This housing joins a robot's lower arm, push rod and forearm. 400 a year; oil splash.

Datum: middle of the elbow axis; x rearward, y across, z up; mm.
- Elbow: two screwed shafts (M36, pilot 60, collar 88 × 8) between fork faces at y ±92
- Rod pivot at x 500, z 0: shaft 50, head 56, washers to y ±32; 87 kN
- Forearm axis at z 280: bearing and seal 230 outside, x −129 to −75; rear bearing 165, x 136 to 165
- From that axis (y, z): countershaft (−151.7, 25.2), bearing 47, from x 152; motor (−198, −52), face x 130, pilot 110, four M8 on 145 at 45°
- Oil-tight gear room to x 255, covered
- Cables, 20 and 14, through x 60, z 108
- Brackets, M8: y −67, x 190/220, z 96; y 67, x 365/405, z 30
- Equipment: four M12, x −45/75, y ±78, z 402

Two crossing axes, a gear train and a lever have to keep their places under 87 kN. One ductile-iron casting does that without joints. Sand and a core package form the hollow barrel and the gear room.

The gear room opens rearward. Rear bearing, countershaft and motor pilot are all bored from that side, so the gears run on fixed centres. In front, bearing and seal share one bore of 230. The barrel's wall is about 15 mm.

The elbow lugs end at y ±88, 4 mm inside the fork. Pockets take the collars, and a short pilot bore ahead of each thread centres the shaft.

The lever is two cheeks, 32 mm thick, either side of a 70 mm channel in which the rod swings. Small bosses inside are faced to ±32 for its washers.

A hole of 60 passes the harness. The cover sits on a 20 mm rim, with eleven M8 threads and two dowel holes.

CAD program (CadQuery, mm):

```python
"""Arm housing."""

import math
import cadquery as cq

CRANK_LENGTH = 500
FOREARM_RISE = 280
STOCK = 3  # on the machined faces of castings
DRAFT = 2
LEAD_IN = 0.8
DRILL_TIP = 0.3  # of its diameter
N7 = 0.03  # a pressed bearing's housing is so much under its outer ring; half of it up to 50 across
CENTRE = (0, 0)
PITCH = {8: 1.25, 10: 1.5, 12: 1.75, 36: 2}
MARK_D = 5
ELBOW_MOTOR_BOLTS, ELBOW_MOTOR_PILOT = (4, 145, 8, 45), 110  # bolts: count, pcd, d, start
ELBOW_BEARING_BORE = 60
PIVOT_AT = (CRANK_LENGTH, 0)
PIVOT_IN, PIVOT_SLOT, PIVOT_OUT, PIVOT_RADIUS = 32, 35, 67, 67
ROD_BEARING_BORE = 50  # NNF 5010
ROD_SHAFT_HEAD = 56
ROD_SHAFT_SEAT = 10
LOCK_SCREW_Y = 50
AXIS_4_AT = (0, FOREARM_RISE)
HOUSING_FRONT, GEAR_CASE_FRONT, GEAR_FLOOR, GEAR_SEAM = -130, 133, 165, 255
BARREL = [(0, HOUSING_FRONT - STOCK), (132, HOUSING_FRONT - STOCK), (134, -66, 12), (118, -40, 30), (118, 160), (0, 160)]
BARREL_ROOM = [(0, -200), (112, -200), (112, -78), (103, -78), (102, 122, 20), (72, 122), (72, 200), (0, 200)]
GEAR_CASE = [(-280, -134, 36), (-100, -164, 120), (178, -164, 160), (178, 180, 172), (-137, 180, 70), (-280, 50, 55)]  # y and z from axis 4
GEAR_RIM = 20
GEAR_COVER_SCREWS = [(-270, -40), (-252, 62), (-175, 132), (-70, 170), (47, 165), (146, 89), (167, -24), (114, -119), (-10, -154), (-170, -142), (-260, -125)]
GEAR_COVER_DOWELS = [(-270, -5), (168, 4)]  # a round one beside the countershaft, then a diamond one
LUG_SIDE = [(-128, 230), (-70, -80, 70), (75, -80, 70), (105, 32, 40), (170, 32), (170, 230)]
LEVER_SIDE = [(60, 45), (200, 24, 200), (570, -100, 70), (570, 56, 68), (340, 91, 200), (240, 92, 10), (238, 140), (60, 180)]
LEVER_CHANNEL = [(-140, -120), (620, -120), (620, 160), (418, 160), (418, 52, 15), (240, 72), (150, 104), (130, 150, 15), (-84, 150, 20), (-56, 16, 10), (-140, 16)]
LUG_FACE, ELBOW_PILOT_DEPTH, ELBOW_THREAD = 88, 25, 36
ELBOW_COLLAR = (88, 8)
HARNESS_HOLE, HARNESS_HOLE_AT = 60, (60, 108)
EQUIPMENT_PADS, EQUIPMENT_PAD_TOP = [(-45, -78), (-45, 78), (75, -78), (75, 78)], 402
FRONT_BEARING, REAR_BEARING, COUNTER_BEARING = (230, 38), (165, 29), (47, 15.25)  # outer and width of 32934, 32924, 30204
FRONT_BEARING_X = -113
WHEEL_4, COUNTER_PINION = (2.5, 108), (2.5, 15)  # module and teeth
COUNTER_GEAR, PINION_4 = (1.25, 128), (1.25, 16)
COUNTER_FLOOR = 152
MOTOR_4_AT, MOTOR_4_X = (-198, -52), 130
CABLE_GUIDE_SCREWS = [(190, 96), (220, 96)]
CUSTOMER_SCREWS = [(365, 30), (405, 30)]


def sign(side):
    return 1 if side[0] == "+" else -1


def point(side, level, spot=CENTRE):
    k = "XYZ".index(side[-1])
    return (*spot[:k], level, *spot[k:2])


def on(side, level, spot=CENTRE):
    """The place on a face, with z pointing out of it."""
    across = (0, 1, 0) if side[-1] == "X" else (1, 0, 0)
    return cq.Location(cq.Plane(point(side, level, spot), across, point(side, sign(side))))


def polar(radius, angle, at=CENTRE):
    return at[0] + radius * math.cos(math.radians(angle)), at[1] + radius * math.sin(math.radians(angle))


def spots(bolts, at=CENTRE):
    count, pcd, _, start = bolts
    return [polar(pcd / 2, start + 360 * k / count, at) for k in range(count)]


def moved(points, by):
    return [(p[0] + by[0], p[1] + by[1]) for p in points]


def inset(points, by):
    """A convex, anticlockwise outline drawn in all round."""
    out = []
    for before, p, after in zip(points[-1:] + points, points, points[1:] + points[:1]):
        a = (cq.Vector(*p[:2]) - cq.Vector(*before[:2])).normalized()
        b = (cq.Vector(*after[:2]) - cq.Vector(*p[:2])).normalized()
        reach = by / (1 + a.dot(b))
        out.append((p[0] - (a.y + b.y) * reach, p[1] + (a.x + b.x) * reach, *(max(r - by, 3) for r in p[2:])))
    return out


def outline(points):
    """A closed outline; a third number rounds that corner."""
    sketch = cq.Sketch().polygon([p[:2] for p in points + points[:1]])
    for u, v, radius in (p for p in points if len(p) > 2):
        sketch = sketch.reset().vertices(cq.selectors.NearestToPointSelector((u, v, 0))).fillet(radius)
    return sketch.reset()


def slab(points, half):
    """Extrudes an outline of x and z to both sides of the middle."""
    return cq.Workplane("XZ", origin=(0, half, 0)).placeSketch(outline(points)).extrude(2 * half)


def revolved(profile, side, level=0, where=(CENTRE,)):
    """Revolves a profile of (radius, height above the level) about an axis through each spot."""
    body = cq.Workplane("XZ").placeSketch(outline(profile)).revolve(360, (0, 0), (0, 1)).solids().val()
    return cq.Compound.makeCompound([body.moved(on(side, level, spot)) for spot in where])


def boss(d, axis, start, end, at=CENTRE, taper=0):
    top = d / 2 - abs(end - start) * math.tan(math.radians(taper))
    return revolved([(0, start), (d / 2, start), (top, end), (0, end)], "+" + axis, 0, [at])


def faced(side, level, d, inner=0, at=CENTRE, stock=STOCK):
    return revolved([(inner / 2, 0), (d / 2, 0), (d / 2, stock), (inner / 2, stock)], side, level, [at])


def back_faced(side, level, d, inner, at=CENTRE):
    """A face that a disc cutter reaches from behind."""
    return faced(side, level, d, inner, at, STOCK + 2)


def seat(side, level, d, depth, at=CENTRE):
    """A bore with a lead-in, H7 or, for a bearing, N7."""
    r = d / 2
    return revolved([(0, 0), (r + LEAD_IN, 0), (r, -LEAD_IN), (r, -depth), (0, -depth)], side, level, [at])


def drilled(side, level, where, d, depth, tip=0):
    return revolved([(0, 0), (d / 2, 0), (d / 2, -depth), (0, -depth - tip)], side, level, where)


def stepped(side, level, where, d, depth, inner, pilot_depth):
    """A hole with the drill's narrower one ahead of it."""
    r, inner = d / 2, inner / 2
    return revolved([(0, 0), (r, 0), (r, -depth), (inner, -depth), (inner, -pilot_depth), (0, -pilot_depth)], side, level, where)


def reamed(side, level, where, d, depth):
    return stepped(side, level, where, d, depth, d - 0.3, depth + 1.5)


def tapped(side, level, where, d, depth):
    return stepped(side, level, where, d, depth, round(d - PITCH[d] + 0.01, 1), depth + 2.5 * PITCH[d])


def centres(a, b):
    return a[0] * (a[1] + b[1]) / 2


def counter_centre():
    """The countershaft stands where it meshes with both the wheel and the motor's pinion."""
    a, b, c = centres(WHEEL_4, COUNTER_PINION), centres(COUNTER_GEAR, PINION_4), math.hypot(*MOTOR_4_AT)
    return polar(a, math.degrees(math.atan2(MOTOR_4_AT[1], MOTOR_4_AT[0]) - math.acos((a * a + c * c - b * b) / (2 * a * c))))


COUNTER_AT = counter_centre()
COUNTER_SPOT, MOTOR_4_SPOT = moved([COUNTER_AT, MOTOR_4_AT], AXIS_4_AT)

# the casting
housing = (
    cq.Workplane("YZ", origin=(GEAR_SEAM + STOCK, *AXIS_4_AT))
    .placeSketch(outline(GEAR_CASE))
    .extrude(GEAR_CASE_FRONT - GEAR_SEAM - STOCK, taper=DRAFT)
    .faces("<X")
    .edges()
    .fillet(10)
    .union(revolved(BARREL, "+X", 0, [AXIS_4_AT]))
)
for side, half in ((LUG_SIDE, LUG_FACE - 4), (LEVER_SIDE, PIVOT_OUT)):
    housing = housing.union(slab(side, half).faces("|Y").edges().fillet(6))
housing = housing.union(boss(110, "Y", -LUG_FACE - STOCK, LUG_FACE + STOCK))
housing = housing.union(boss(164, "X", MOTOR_4_X - STOCK, GEAR_FLOOR, MOTOR_4_SPOT))
for spot in EQUIPMENT_PADS:
    housing = housing.union(boss(48, "Z", FOREARM_RISE + 40, EQUIPMENT_PAD_TOP, spot, 4))
housing = housing.cut(slab(LEVER_CHANNEL, PIVOT_SLOT))

# the fork for the push rod's end
for way in (-1, 1):
    housing = housing.union(boss(74, "Y", way * (PIVOT_IN - STOCK), way * (PIVOT_SLOT + 5), PIVOT_AT))
housing = housing.cut(boss(ROD_BEARING_BORE - 2 * STOCK, "Y", -PIVOT_OUT, PIVOT_OUT, PIVOT_AT))

# cored holes and rooms
for way in (-1, 1):
    housing = housing.cut(boss(ELBOW_COLLAR[0] + 2 - 2 * STOCK, "Y", way * (LUG_FACE + STOCK), way * (LUG_FACE + STOCK - ELBOW_COLLAR[1])))
gear_room = (
    cq.Workplane("YZ", origin=(GEAR_FLOOR, *AXIS_4_AT))
    .placeSketch(outline(inset(GEAR_CASE, GEAR_RIM)))
    .extrude(GEAR_SEAM + STOCK - GEAR_FLOOR)
)
housing = (
    housing.cut(boss(HARNESS_HOLE, "Y", -LUG_FACE, LUG_FACE, HARNESS_HOLE_AT))
    .cut(revolved(BARREL_ROOM, "+X", 0, [AXIS_4_AT]))
    .cut(gear_room)
    .cut(boss(ELBOW_MOTOR_PILOT - 2 * STOCK, "X", MOTOR_4_X - STOCK, GEAR_FLOOR, MOTOR_4_SPOT))
)

# front face and bearing seat
housing = housing.cut(faced("-X", HOUSING_FRONT, 272, 210, AXIS_4_AT)).cut(
    seat("-X", HOUSING_FRONT, FRONT_BEARING[0] - N7, FRONT_BEARING_X + FRONT_BEARING[1] - HOUSING_FRONT, AXIS_4_AT)
)

# cover face, milled flat over the whole gear case
cover_face = cq.Workplane("YZ", origin=(GEAR_SEAM, *AXIS_4_AT)).center(-51, 8).rect(462, 348).extrude(STOCK)
housing = housing.cut(cover_face)

# rear bearing, countershaft and motor
housing = (
    housing.cut(seat("+X", GEAR_FLOOR, REAR_BEARING[0] - N7, REAR_BEARING[1], AXIS_4_AT))
    .cut(seat("+X", GEAR_FLOOR, COUNTER_BEARING[0] - N7 / 2, GEAR_FLOOR - COUNTER_FLOOR, COUNTER_SPOT))
    .cut(drilled("+X", COUNTER_FLOOR, [COUNTER_SPOT], 38, 2))
    .cut(seat("+X", GEAR_FLOOR, ELBOW_MOTOR_PILOT, GEAR_FLOOR - MOTOR_4_X + 1, MOTOR_4_SPOT))
    .cut(back_faced("-X", MOTOR_4_X, 168, 94, MOTOR_4_SPOT))
    .cut(tapped("-X", MOTOR_4_X, spots(ELBOW_MOTOR_BOLTS, MOTOR_4_SPOT), ELBOW_MOTOR_BOLTS[2], 14.5))
)

# cover threads and dowels
housing = housing.cut(tapped("+X", GEAR_SEAM, moved(GEAR_COVER_SCREWS, AXIS_4_AT), 8, 21)).cut(
    reamed("+X", GEAR_SEAM, moved(GEAR_COVER_DOWELS, AXIS_4_AT), 8, 13)
)

# the two elbow lugs: face, collar, shaft seat and thread
for side in ("-Y", "+Y"):
    lug, collar, thread = (sign(side) * (LUG_FACE - depth) for depth in (0, ELBOW_COLLAR[1], ELBOW_PILOT_DEPTH))
    housing = (
        housing.cut(faced(side, lug, 116, ELBOW_COLLAR[0] - 16))
        .cut(seat(side, lug, ELBOW_COLLAR[0] + 2, ELBOW_COLLAR[1]))
        .cut(faced(side, collar, ELBOW_COLLAR[0] - 8))
        .cut(seat(side, collar, ELBOW_BEARING_BORE, ELBOW_PILOT_DEPTH - ELBOW_COLLAR[1]))
        .cut(tapped(side, thread, [CENTRE], ELBOW_THREAD, LUG_FACE - ELBOW_PILOT_DEPTH - PIVOT_SLOT + 4))
    )

# rod shaft head and bore, washer faces, lock screw thread
housing = (
    housing.cut(seat("-Y", -PIVOT_OUT, ROD_SHAFT_HEAD + 2, ROD_SHAFT_SEAT, PIVOT_AT))
    .cut(seat("-Y", ROD_SHAFT_SEAT - PIVOT_OUT, ROD_BEARING_BORE, 2 * PIVOT_OUT - ROD_SHAFT_SEAT + 1, PIVOT_AT))
    .cut(back_faced("+Y", -PIVOT_IN, 78, 40, PIVOT_AT))
    .cut(back_faced("-Y", PIVOT_IN, 78, 40, PIVOT_AT))
    .cut(tapped("+X", CRANK_LENGTH + PIVOT_RADIUS + 3, [(LOCK_SCREW_Y, 0)], 10, PIVOT_RADIUS + 7 - ROD_BEARING_BORE / 2))
)

# equipment, cable guide and bracket threads
housing = (
    housing.cut(tapped("+Z", EQUIPMENT_PAD_TOP, EQUIPMENT_PADS, 12, 20))
    .cut(tapped("-Y", -PIVOT_OUT, CABLE_GUIDE_SCREWS, 8, 16))
    .cut(tapped("+Y", PIVOT_OUT, CUSTOMER_SCREWS, 8, 16))
)

# zero mark: a drilled dot; it lines up with the one across the joint at the axis's zero
housing = housing.cut(
    drilled("+Z", FOREARM_RISE + BARREL[1][0] + 0.5, [(HOUSING_FRONT + 8, 0)], MARK_D, 2, DRILL_TIP * MARK_D)
)

result = housing
```
